One half of the cover round a gripper's drive, on the side Y below 0. X runs along the fingers' travel, Z up from the arm flange; millimetres.

- Frame inside: X −74.5 to 69.5, to Y −24. M3 threads in its ends at Z 101: Y −15 at the negative end, Y −13 at the other.
- Motor and its seat, 60 across, at X 7.5, Z 21 to 65.
- Gear, 62 across, turning at X 52.5, Z 75 to 81.
- Arm connector, 63 across, up to Z 21.
- The other half meets it at Y 0, with M3 threads at X −68.5 and 67, Z 22.5.
- An electronics box hangs outside on two M3 screws at X 9, Z 68 and 82, on a face at Y −36.5.
- At the negative end: a USB plug, 10.6 × 7, at Y 0, Z 60.7; a supply plug, 10.2 × 5.2, must pass out on its lead.
- Whole gripper at most 180 long.
- Handled daily. Three needed yearly.

What sticks out of the frame shapes this cover. The motor's seat reaches Y −30, so the side bulges to −36.5, which also gives the box its flat seat. The gear's teeth reach X 83.5, so the end runs out into a nose at 86.5; with a 2 mm wall that leaves 1 mm of air.

PA12 from powder suits the closed, faceted form: no supports, no mould, and a tough 2 mm wall for daily handling. Its open side lets the loose powder out.

The halves touch only on lands round the two tie screws, and the rest of the seam stays 0.3 mm open, so a slightly warped edge can't hold them apart. The nose and tie screws' seats and the box's inserts get local bosses, because 2 mm is too thin for a 4 mm insert. A window 6 × 11 mm lets the supply plug through on edge, and a notch in the seam clears half of the USB plug.

CAD program (build123d, mm):

```python
"""Front shell."""

from build123d import *

CLEAR = {2: 2.4, 2.5: 2.9, 3: 3.4}  # clearance holes
BORE = {2.5: 5.2, 3: 6.2}  # counterbores
INSERT_L, INSERT_HOLE_L = 4, 5.5
CRADLE_Z = 21
ARM_Z = 57
TOP_Z = 117
FLANGE_D = 63
FRAME_X = (-74.5, 69.5)
WALL, SEAM = 2, 0.15
SHELL_X, SHELL_Y, SHELL_Z = (FRAME_X[0] - WALL, 71.5), 26.2, (18, 111.5)
NOSE_X, NOSE_Y, BAND_Z, CORNER = 86.5, 16, (70, 85.5), (66, 33.5)
BULGE_Y, BULGE_X, BULGE_FOOT_X, APEX_X, BULGE_CHAMFER = 36.5, (-19, 17.5), (-35, 34), -18.5, 2
BACK_Y, BACK_X, BACK_EAVES_Z = 42.5, 29.5, 99
SHELL_SCREW_Z, END_SCREW_Y, NOSE_SCREW_Y, NOSE_SEAT_X = 101, 15, 13, 73.5
TIE_Z, TIES = 22.5, ((-68.5, 23.2, 30), (67, 11, 16))  # x, seat from the seam, screw length
USB_NOTCH, USB_Z = (6, 8.5), 60.5
POWER_WINDOW = ((-17, -11), (42, 53))  # the supply plug passes through it on edge
BOX_X = 9
BOX_Z = 75
BOX_BOLT_Y = 7
BASE = (Align.CENTER, Align.CENTER, Align.MIN)
UP = (0, 0, 1)
CUT = Mode.SUBTRACT


def both(v):
    return (-v, v)


def block(xs, ys, zs, mode=Mode.ADD):
    with Locations((min(xs), min(ys), min(zs))):
        Box(*(abs(b - a) for a, b in (xs, ys, zs)), align=Align.MIN, mode=mode)


def rod(d, start, way, length, mode=Mode.ADD):
    with Locations(Plane(start, z_dir=way)):
        Cylinder(d / 2, length, align=BASE, mode=mode)


def hole(d, start, way, length):
    rod(d, start, way, length, CUT)


def insert_hole(m, start, way, length=INSERT_HOLE_L):
    hole(m + 1, start, way, length)


def skin(side, w):
    """The faceted body of the front (-1) or rear (1) half, w under its surface."""
    end, corner, nose, rim = SHELL_X[0] + w, SHELL_X[1] - 0.7 * w, NOSE_X - w, side * (SHELL_Y - w)
    (low, top), (band_low, band_top), seam = (SHELL_Z[0] + w, SHELL_Z[1] - w), BAND_Z, side * (SEAM - w)
    cheek, flat = (CORNER[0] - 0.4 * w, side * (CORNER[1] - w)), side * (NOSE_Y - 0.45 * w)
    # corners by letter, the small ones on the seam; each word of facets is one flat face
    p = dict(a=(end, seam, top), b=(corner, seam, top), c=(nose, seam, band_top), d=(nose, seam, band_low), e=(corner, seam, low), f=(end, seam, low),
             T=(corner, rim, top), K=(corner, rim, low), H=(nose, flat, band_top), I=(nose, flat, band_low), E=(*cheek, band_top), G=(*cheek, band_low),
             P=(end, rim, top))
    facets = "abcdef aPATb AET TEH EGIH GKI bTHc cHId dIKe"
    if side < 0:
        y, (x0, x1), (foot0, foot1) = w - BULGE_Y, BULGE_X, BULGE_FOOT_X
        x0, x1, foot0, apex = x0 + 0.3 * w, x1 - 0.3 * w, foot0 + 0.3 * w, APEX_X + 0.3 * w
        p.update(A=(apex, rim, top), B=(foot0, rim, band_top), C=(x0, y, band_top), D=(x1, y, band_top), F=(x1, y, band_low), L=(x1, y, low), M=(x0, y, low),
                 N=(foot0, rim, low), J=(foot1, rim, low), R=(end, rim, low))
        facets += " afRP PRNBA ABC BNMC ACD CMLFD ADE DFGE FLJ FJG GJK feKJLMNR"
    else:
        x, y, eaves = BACK_X - 0.2 * w, BACK_Y - w, BACK_EAVES_Z - 0.5 * w
        p.update(A=(x, rim, top), C=(x, y, eaves), M=(x, y, low), Q=(end, y, eaves), R=(end, y, low))
        facets += " afRQP PQCA QRMC ACE CMG CGE MKG feKMR"
    return Solid(Shell([Face(Wire.make_polygon([p[k] for k in facet])) for facet in facets.split()])).fix()


def shell_half(side):
    """Wall, openings and screw seats that both halves have."""
    outside, box_y = skin(side, 0), BULGE_Y if side < 0 else BACK_Y
    with BuildPart() as bosses:
        rod(9, (FRAME_X[1], side * NOSE_SCREW_Y, SHELL_SCREW_Z), (1, 0, 0), NOSE_X)
        for x, depth, _ in TIES:
            d, reach = (9.6, SHELL_Y) if side < 0 else (8, 14)
            rod(d, (x, side * SEAM, TIE_Z), (0, side, 0), reach)
        for z in both(BOX_BOLT_Y):
            rod(8, (BOX_X, side * box_y, BOX_Z + z), (0, -side, 0), INSERT_L)
        add(outside, mode=Mode.INTERSECT)
    add(outside)
    add(skin(side, WALL), mode=CUT)
    block((FRAME_X[0], FRAME_X[1] + 0.2), both(SHELL_Y - WALL), (ARM_Z - 1, TOP_Z), CUT)
    add(bosses.part)
    hole(FLANGE_D + 1, (0, 0, 0), UP, CRADLE_Z)
    block((SHELL_X[0], FRAME_X[0]), both(USB_NOTCH[0]), (USB_Z - USB_NOTCH[1] / 2, USB_Z + USB_NOTCH[1] / 2), CUT)
    hole(CLEAR[3], (SHELL_X[0], side * END_SCREW_Y, SHELL_SCREW_Z), (1, 0, 0), WALL)
    hole(CLEAR[3], (FRAME_X[1], side * NOSE_SCREW_Y, SHELL_SCREW_Z), (1, 0, 0), NOSE_X)
    hole(BORE[3] + 0.4, (NOSE_SEAT_X, side * NOSE_SCREW_Y, SHELL_SCREW_Z), (1, 0, 0), NOSE_X)
    for z in both(BOX_BOLT_Y):
        insert_hole(3, (BOX_X, side * box_y, BOX_Z + z), (0, -side, 0), INSERT_L)


with BuildPart() as shell:
    shell_half(-1)
    with BuildSketch(Plane.YZ):  # the bulge's lower edge is bevelled
        y, z, c = -BULGE_Y, SHELL_Z[0], BULGE_CHAMFER
        Polygon((y, z), (y + c, z), (y, z + c), align=None)
    extrude(amount=NOSE_X, both=True, mode=CUT)
    block((SHELL_X[0], FRAME_X[0]), *POWER_WINDOW, CUT)
    for x, depth, _ in TIES:
        rod(7, (x, -1, TIE_Z), (0, 1, 0), 1 + SEAM)  # the halves meet on these lands
        hole(CLEAR[3], (x, SEAM, TIE_Z), (0, -1, 0), BULGE_Y)
        hole(BORE[3], (x, -depth, TIE_Z), (0, -1, 0), BULGE_Y)

result = shell.part
```
